- Forms the front or the rear lower edge of the welded frame under a wheeled vacuum packaging machine. One part should serve both places.
- The cabinet is 950 mm wide, and its corners are rounded to 12 mm.
- Datum: mid-length, outer face, underside.
- Front skin: M6 studs with 7.5 mm flanges, at ±115 and ±345 mm, 23 mm up.
- Rear cover: M5 screws at ±140 and ±405 mm, 23 mm up.
- Floor plate: M5 screws at 0 and ±280 mm, 29 mm in. At the rear an M6 earth stud stands 60 mm left of the middle, seen from behind the machine, also 29 mm in.
- Cross members meet the rail 40 mm in, at ±113 and ±313 mm. Balance springs lift the rear rail with 350 N at each of ±113 mm; the corner posts press its ends down as hard.
- Castors stand at ±394 mm.
- Damp, salty rooms; 1,200 a year.

The rail needs an upright face for the sheets and a level ledge for the floor, and steel angle gives both. I saw it from 40 × 40 × 4 mm S235, which welds easily, and powder coat it with the frame against damp. The coat would insulate the earth stud and the skin, so 14 mm spots stay masked, on the rear rail round the earth stud's hole underneath and on the front rail round the stud holes inside, where the stud's head and the skin's washers need bare steel. The rims that stay bare round head and washers are painted once the nuts are tight, or salt and damp would rust them. The M5 threads are plugged.

At 926 mm it ends where the cabinet's corner curves begin.

The springs lift it while the posts hold its ends down. At a stud hole that gives 350 N × 348 mm / 1,360 mm³ = 90 MPa, well under yield.

The stud holes are 8.5 mm, so each stud's 7.5 mm flange sinks in and the skin lies flat on the rail. The cover and floor screws go into M5 threads in the 4 mm legs, because the cover has to come off without anyone holding nuts inside.

Every rail has the holes for both skin and cover. Their patterns are symmetrical, so the same part turned round fits the rear. The earth stud's 6.6 mm hole is used only there.

The part in FreeCAD (millimetres):

```python
"""Bottom rail."""

import FreeCAD as App
import Part
from FreeCAD import Vector

CABINET_W, CABINET_FRONT = 950, -270
SKIN_R = 12
SKIN = 1
BAND_DEPTH = 2
ANGLE, ANGLE_T = 40, 4
FRAME_Y = -CABINET_FRONT - SKIN - BAND_DEPTH
LONG_RAIL = CABINET_W - 2 * SKIN_R
RAIL_GAUGE = 23  # line of the holes in a rail's upright leg
FRONT_STUD_XS = (-345, -115, 115, 345)
STUD_HOLE_D = 8.5
COVER_SCREW_XS = (-405, -140, 140, 405)
FLOOR_SCREW_XS, FLOOR_SCREW_Y = (-280, 0, 280), 238
EARTH_AT = (60, FLOOR_SCREW_Y)
M5, M6 = (5, 0.8), (6, 1)  # ISO 261
CLEARANCE = {M6: 6.6}  # ISO 273
REAR = Vector(0, 1, 0)
UP = Vector(0, 0, 1)


def drill(shape, diameter, depth, starts, way=UP):
    return shape.cut([Part.makeCylinder(diameter / 2, depth, Vector(*start), way) for start in starts])


def angle_bar(length):
    """An equal angle along x, its legs toward +y and +z."""
    points = [(0, 0), (ANGLE, 0), (ANGLE, ANGLE_T), (ANGLE_T, ANGLE_T), (ANGLE_T, ANGLE), (0, ANGLE), (0, 0)]
    section = Part.Face(Part.makePolygon([Vector(-length / 2, y, z) for y, z in points]))
    return section.extrude(Vector(length, 0, 0))


part = angle_bar(LONG_RAIL)
part = drill(part, STUD_HOLE_D, ANGLE_T, [(x, 0, RAIL_GAUGE) for x in FRONT_STUD_XS], REAR)
part = drill(part, M5[0], ANGLE_T, [(x, 0, RAIL_GAUGE) for x in COVER_SCREW_XS], REAR)
part = drill(part, M5[0], ANGLE_T, [(x, FRAME_Y - FLOOR_SCREW_Y, 0) for x in FLOOR_SCREW_XS])
part = drill(part, CLEARANCE[M6], ANGLE_T, [(-EARTH_AT[0], FRAME_Y - EARTH_AT[1], 0)])  # for the earth stud, in the rear rail

result = part
Part.show(result)
```
